A robot's upper arm swings between two cheeks. The drive holds one side; this part carries the bearing on the other and lets the cables through. 600 a year.

Measure along the shoulder axis from the bearing's inner end. The bearing is 90 × 115 × 13. The cheek starts at 16 with a 96 bore; its outer face at 26 has six M5 threads on a 108 circle, from 45°, inside a recess 121 across and 23 deep. Starting the waist hard puts up to 3 kN across the bearing. A 56 mm brake reaches into the middle, with the harness beside it.

The outer face also holds, as threads: cover posts, three M4 on 104 from 75°; plug posts, two M3 on 106 at 0 and 180°; a cable tie, two M3 22 apart, centred 53 out at 255°; an earth screw, M4.

Cables decide the bore: 84 mm leaves 14 mm round the 56 mm brake. Under the 90 mm bearing that leaves a 3 mm wall. It is ample: 3 kN acting 7 mm from the step gives the ring section about 1.2 MPa of bending and 7 MPa of shear.

C45 steel expands with the bearing, so the 0.03 mm bonding fit stays the same warm or cold. The part is turned from tube, and journal and spigot are cut in one chucking so that they run true to each other. The journal is 13.5 long, which keeps the 13 mm bearing 0.5 mm clear of the shoulder. The 95.96 spigot centres the part in the cheek.

A 120 mm flange, 6 thick, takes the six screws and every thread for cover, plugs, tie and earth, the earth at 300°. Both bore ends flare, so the harness meets no sharp edge. The surface is blackened.

The part in OpenSCAD (millimetres):

```openscad
// Shoulder trunnion.

$fn = 192;

PLAY = 0.04;
SLIP = 0.03;

TRUNNION_SEAT = 96;
SHOULDER_BEARING = [90, 115, 13];
END_FLOAT = 0.5;  // between such a bearing and its trunnion's shoulder
TIE_PITCH = 22;
// circles of holes: diameter, count, start angle
TRUNNION_CIRCLE = [108, 6, 45];
CAP_CIRCLE = [104, 3, 75];
TURRET_TIE = 53;
TURRET_TIE_ANGLE = 255;
PLUG_PLATE_SPAN = 106;
PLUG_PLATE_SCREWS = [PLUG_PLATE_SPAN, 2, 0];
TRUNNION_Y = 47;
TRUNNION_FLANGE = 6;
BARREL_HALF = 34;
TRUNNION_LONG = TRUNNION_Y + TRUNNION_FLANGE - BARREL_HALF + SHOULDER_BEARING[2];

edge = 0.5;
eps = 0.1;

// The outside and the inside of the turned shape, from z = 0 up, with square edges broken.
module section() {
    bearing_r = (SHOULDER_BEARING[0] - SLIP) / 2;
    shoulder_z = SHOULDER_BEARING[2] + END_FLOAT;
    seat_r = (TRUNNION_SEAT - PLAY) / 2;
    flange_r = 120 / 2;
    flange_z = TRUNNION_LONG - TRUNNION_FLANGE;

    polygon([
        // outside
        [bearing_r - edge, 0],
        [bearing_r, edge],
        [bearing_r, shoulder_z],
        [seat_r - edge, shoulder_z],
        [seat_r, shoulder_z + edge],
        [seat_r, flange_z],
        [flange_r - edge, flange_z],
        [flange_r, flange_z + edge],
        [flange_r, TRUNNION_LONG - edge],
        [flange_r - edge, TRUNNION_LONG],
        // inside
        [90 / 2, TRUNNION_LONG],
        [84 / 2, TRUNNION_LONG - 5],
        [84 / 2, 3],
        [87 / 2, 0]
    ]);
}

// A hole through the flange.
module hole(d) {
    translate([0, 0, TRUNNION_LONG - TRUNNION_FLANGE - eps])
        cylinder(d = d, h = TRUNNION_FLANGE + 2 * eps);
}

module hole_circle(c, d) {
    for (k = [0 : c[1] - 1])
        rotate(c[2] + 360 * k / c[1])
            translate([c[0] / 2, 0, 0])
                hole(d);
}

difference() {
    rotate_extrude() section();

    hole_circle(TRUNNION_CIRCLE, 5.5);
    hole_circle(CAP_CIRCLE, 4);

    for (s = [1, -1])
        rotate(TURRET_TIE_ANGLE)
            translate([TURRET_TIE, s * TIE_PITCH / 2, 0])
                hole(3);
    hole_circle(PLUG_PLATE_SCREWS, 3);

    rotate(300)
        translate([TURRET_TIE, 0, 0])
            hole(4);
}
```
